A cargo drone's satellite receiver also holds its compass, and must stand clear of the power wiring under the canopy. This part carries it.

- Receiver: 36 g, with a flat round base 36 mm across, stuck down with tape. It stands at least 45 mm above the mast's seat on the canopy.
- Canopy: 2 mm plastic with a flat pad 20 mm across and an 8.5 mm hole. Below it there is room for a 0.5 mm spring washer and a nut 4 mm high.
- The receiver's lead, 2.5 mm thick, passes from its base to the inside of the canopy without showing. It ends there in a plug 9 x 5 mm.
- Nothing magnetic near the compass.
- Outdoors, with light rain and the odd knock in handling.
- 60 a year.

The compass rules out magnetic steel, and a round part with a hole down its middle is a lathe job, so the mast is turned from 6061 bar and painted. It is 53 mm high.

The top flares to 36 mm, the full width of the receiver's base, to give the tape all its area. The foot is 16 mm across and stays on the canopy's 20 mm pad. Between them the stem is 9 mm.

The lead runs through a 4.2 mm bore, drilled from both ends. The plug doesn't pass the bore, so it is fitted once the lead is through. Both mouths of the bore have a 0.5 mm chamfer, since on a sharp edge the lead would chafe where it bends away under the stud. The stud below is M8 x 0.75. The fine thread leaves about 1.4 mm of wall round the bore, where a coarse M8 would leave 1.1 mm. At 7.5 mm long the stud passes the canopy, washer and nut, 6.5 mm together.

The model, in FreeCAD:

```python
"""Antenna mast. Hollow for the antenna's lead, with a threaded stud."""

import FreeCAD as App
import Part
from FreeCAD import Vector

LEAD_IN = 0.5
MAST_H, MAST_D, MAST_FOOT_D, MAST_TOP_D, MAST_STUD, MAST_BORE = 53, 9, 16, 36, 7.5, 4.2
MAST_THREAD = 8


def turned(points):
    """The half section (radius, z) of a round piece, ready to revolve about Z."""
    corners = [Vector(r, 0, z) for r, z in points]
    return Part.Face(Part.makePolygon(corners + corners[:1]))


MAST_OUTLINE = [(MAST_THREAD / 2 - LEAD_IN, -MAST_STUD), (MAST_THREAD / 2, LEAD_IN - MAST_STUD), (MAST_THREAD / 2, 0), (MAST_FOOT_D / 2, 0), (MAST_FOOT_D / 2, 2), (MAST_D / 2, 6),
                (MAST_D / 2, 20), (MAST_D, MAST_H - 8), (MAST_TOP_D / 2, MAST_H - 1), (MAST_TOP_D / 2, MAST_H)]

# Both mouths of the bore are chamfered, so that the lead doesn't chafe
mast = turned([(MAST_BORE / 2, LEAD_IN - MAST_STUD), (MAST_BORE / 2 + LEAD_IN, -MAST_STUD), *MAST_OUTLINE,
               (MAST_BORE / 2 + LEAD_IN, MAST_H), (MAST_BORE / 2, MAST_H - LEAD_IN)]).revolve(Vector(0, 0, 0), Vector(0, 0, 1), 360)

result = mast
Part.show(result)
```
